Two hundred times a year we need a hand nut that closes the arch of a lathe steady.

It runs on an M16 bolt. Heights are from its milled iron seat: the bolt's end stands at 26 mm. The seat is 37 mm wide and has an 18 mm slot across it, through which the bolt swings out once the nut is loosened. A 9 mm cross bar, pressed through the nut, will be its handle.

The curved arch stands beside the bolt and leans away from it. Its surface is about 20 mm from the bolt's axis just above the seat, 26 mm at height 30 and 40 mm at height 65. Above that it recedes further.

The nut has to pull with at least 1.4 kN, from no more than 150 N on each end of the bar. Hands will be oily.

The pull needs 0.2 x 0.016 x 1,400 = 4.5 N m. A bar low down, beside the arch, could reach only some 20 mm from the axis. So the nut becomes a tall barrel, 80 mm high, with the bar at 70, where an arm of nearly 40 mm has room to turn. About 60 N on each end is then enough.

The barrel is 31 mm across. The lowest 30 mm is a skirt of 34 mm, which spans the 18 mm slot and still fits the 37 mm seat.

It is turned from C45 bar and tapped from the seat to a depth of 36 mm. That takes the 26 mm of bolt with room for tightening. The drilled hole stops at 42, well below the bar. The cross hole is reamed to 9.00 mm, and the press fit is left to the bar's size.

CAD program (FreeCAD, mm):

```python
"""Latch nut."""

import FreeCAD as App
import Part
from FreeCAD import Vector

LATCH_THREAD = 16
BARREL_D, BARREL_H, SKIRT_D, SKIRT_H, BARREL_TAP_L, BARREL_HOLE_L = 31, 80, 34, 30, 36, 42
BAR_D = 9
BAR_AT = 70
MOUTH = 0.5  # chamfer of a tapped hole
PITCH = {6: 1, 12: 1.5, 16: 2, 20: 2.5}


def revolved(profile):
    """A solid of revolution about z from (diameter, z) corners."""
    points = [Vector(0, 0, profile[0][1])]
    points += [Vector(d / 2, 0, z) for d, z in profile]
    points += [Vector(0, 0, profile[-1][1]), points[0]]
    face = Part.Face(Part.makePolygon(points))
    return face.revolve(Vector(0, 0, 0), Vector(0, 0, 1), 360)


BARREL = [(BARREL_D - 3, BARREL_H), (BARREL_D, BARREL_H - 1.5), (BARREL_D, SKIRT_H + 3), (SKIRT_D, SKIRT_H), (SKIRT_D, 0.5), (SKIRT_D - 1, 0)]

core_d = LATCH_THREAD - PITCH[LATCH_THREAD]
BORE = [(core_d, BARREL_HOLE_L), (core_d, BARREL_TAP_L), (LATCH_THREAD, BARREL_TAP_L), (LATCH_THREAD, MOUTH), (LATCH_THREAD + 2 * MOUTH, 0)]

nut = revolved(BARREL).cut(revolved(BORE))
bar_hole = Part.makeCylinder(BAR_D / 2, SKIRT_D, Vector(-SKIRT_D / 2, 0, BAR_AT), Vector(1, 0, 0))
nut = nut.cut(bar_hole)

result = nut
Part.show(result)
```
